This hollow shaft brings the drive for a robot's wrist tilt to a bevel gear, while another shaft turns inside it. Distances run rearward from the point where the bevel gears' axes cross.

- Bevel gear: bore 30 mm, key 8 × 5 × 16 mm, from 35 to 56 mm, with a 1 mm shim behind it.
- A needle thrust bearing, 28 mm across, bears on the shaft's front end at 38 mm.
- Ball bearings, 30 mm bore and 13 mm wide, at 57 to 70 mm and 273 to 286 mm.
- A splined sleeve, module 0.6 with 48 teeth, covers everything behind 286 mm. The shaft may run back to 314 mm.
- Inner shaft: 15 mm across. In front it runs in a bare needle cage, 15 × 19 × 13 mm, without rings. At the rear it has a drawn-cup bearing, 21 mm outside and 14 mm long.

Torque is 10 N m, 26 N m at peak, at 3,200 rpm in grease. Yearly need: 400.

The bare needle cage settles the material: its rollers run directly on this shaft, so the front bore must be hard. 16MnCr5 is case-hardened, and that race is ground to 19.02 mm. The rear bore is 20.98 mm, a press fit for the drawn cup. Between them a 16 mm bore clears the inner shaft by 0.5 mm all round.

Between the two ball bearings the outside stays at 36 mm, which gives each inner ring a shoulder. The shaft can then start as tube and be turned only at its ends. Both bearing seats are 30.01 mm.

The spline is 20 mm long. In front of it an 8 mm neck, 27.1 mm across, gives the hob room to run out. Peak torque puts about 8 MPa into that neck.

The thinnest places are at the front, where 2 mm remains between the keyseat's end and the shaft's front face, and 2.5 mm between the keyseat and the needle race. The key is therefore sunk only 3 mm.

The model, in CadQuery:

```python
"""J5 wrist shaft. z runs forward from its rear end, which lies 314 mm behind the point where the bevel gears' axes cross."""

import math
import cadquery as cq

FIT = 0.04
TIGHT = 0.01
KEY_30 = (30, 8, 5, 3, 16)  # DIN 6885: shaft, width, height, sunk, length
KEY_ROOM = 0.2
SPLINE = {"J5": (0.6, 48, 20)}  # module, teeth, width; involute and flank-centred
SPLINE_PLAY, SPLINE_NECK = 0.02, {"J5": (27.1, 8)}  # the hob runs out into the neck: across, long
NEEDLE = (15.02, 19, 13)
STEADY = (15.02, 21, 14)
STEADY_BORE = 20.98
WRIST_SHAFT = {  # key, bore, start, end, keys, seats
    "J5": (KEY_30, 16, 966, 1242, (266,), ((28, 41, TIGHT), (41, 244, 6), (244, 257, TIGHT))),
}
SHAFT_LEAD = (0.4, 1.5)


def turn(corners):
    """Revolves an outline of (radius, height) about z."""
    solid = cq.Workplane("XZ").polyline(corners).close().revolve(360, (0, 0), (0, 1))
    return solid.rotate((0, 0, 0), (0, 0, 1), 250)


def key_shape(key, middle):
    """A round-ended key on the +x side of its shaft, or its seat."""
    shaft, width, height, sunk, length = key
    plane = cq.Plane(origin=(shaft / 2 - sunk, 0, middle), xDir=(0, 0, 1), normal=(1, 0, 0))
    return cq.Workplane(plane).slot2D(length, width).extrude(height)


def half_tooth(module, teeth, radius, backlash):
    """Half the angle, in radians, that a 20 degree involute tooth spans at a radius."""
    pitch_r, pressure = module * teeth / 2, math.radians(20)
    roll = math.acos(min(pitch_r * math.cos(pressure) / radius, 1))
    return (math.pi * module / 2 - backlash) / (2 * pitch_r) + math.tan(pressure) - pressure - math.tan(roll) + roll


def tip_radius(gear):
    module, teeth, _ = gear
    return module * (teeth / 2 + 1)


def tooth_gap(gear, backlash):
    """The section of one gap, on +x."""
    m, z, _ = gear
    root, over = m * (z / 2 - 1.25), tip_radius(gear) + 0.2

    def flank(radius, side):
        angle = side * (math.pi / z - half_tooth(m, z, radius, backlash))
        return radius * math.cos(angle), radius * math.sin(angle)

    radii = [root + (over - root) * k / 4 for k in range(5)]
    return (
        cq.Workplane("XY")
        .spline([flank(r, 1) for r in radii])
        .lineTo(over + m, 0)
        .lineTo(*flank(over, -1))
        .spline([flank(r, -1) for r in radii[-2::-1]], includeCurrent=True)
        .close()
    )


def tooth_gaps(gear, backlash):
    """The gaps of a spur gear; a tooth stands on +x."""
    _, teeth, width = gear
    gap = tooth_gap(gear, backlash).extrude(width).val()
    return (
        cq.Workplane("XY")
        .polarArray(0, 180 / teeth, 360, teeth)
        .eachpoint(lambda location: gap.moved(location))
    )


def spline_end(shaft, j):
    """Cuts the spline on a shaft's end, and the neck inward of it."""
    spline, (neck, long) = SPLINE[j], SPLINE_NECK[j]
    _, _, shoulder = spline
    groove = (
        cq.Workplane("XY")
        .workplane(offset=shoulder)
        .circle(tip_radius(spline) + 1)
        .circle(neck / 2)
        .extrude(long)
    )
    return shaft.cut(groove).cut(tooth_gaps(spline, SPLINE_PLAY))


def shaft_steps(t):
    """The outside of a shaft as (across, from, to): ground to a sliding fit, but for its seats."""
    (across, *_), _, shaft_start, shaft_end, _, seats = t
    over = {0: -FIT}
    for start, end, size in seats:
        over |= {start: size, end: -FIT}
    marks = [*over, round(shaft_end - shaft_start, 2)]
    return [(across + over[start], start, end) for start, end in zip(marks, marks[1:])]


def shaft_outline(t):
    _, bore, *_ = t
    (r, _), *steps, (_, length) = [(d / 2, z) for d, *ends in shaft_steps(t) for z in ends]
    deep, long = SHAFT_LEAD
    end = [(r - deep, 0), (r, long)]
    return [(bore / 2, 0), *end, *steps, *[(u, length - z) for u, z in end[::-1]], (bore / 2, length)]


def j5_wrist_shaft_outline():
    """Its nose is the outer race of the needle cage; its tail holds a drawn cup."""
    _, *outside, (bore, length) = shaft_outline(WRIST_SHAFT["J5"])
    race, seat, floor = NEEDLE[1] / 2 + TIGHT, STEADY_BORE / 2, length - NEEDLE[2] - KEY_ROOM
    return [(seat + 0.5, 0), *outside, (race + 0.5, length), (race, length - 0.5), (race, floor), (bore, floor), (bore, STEADY[2]), (seat, STEADY[2]), (seat, 0.5)]


j = "J5"
outline = j5_wrist_shaft_outline()
key, _, _, _, keys, _ = WRIST_SHAFT[j]

part = turn(outline)
part = part.cut(key_shape(key, *keys))
part = spline_end(part, j)

result = part
```
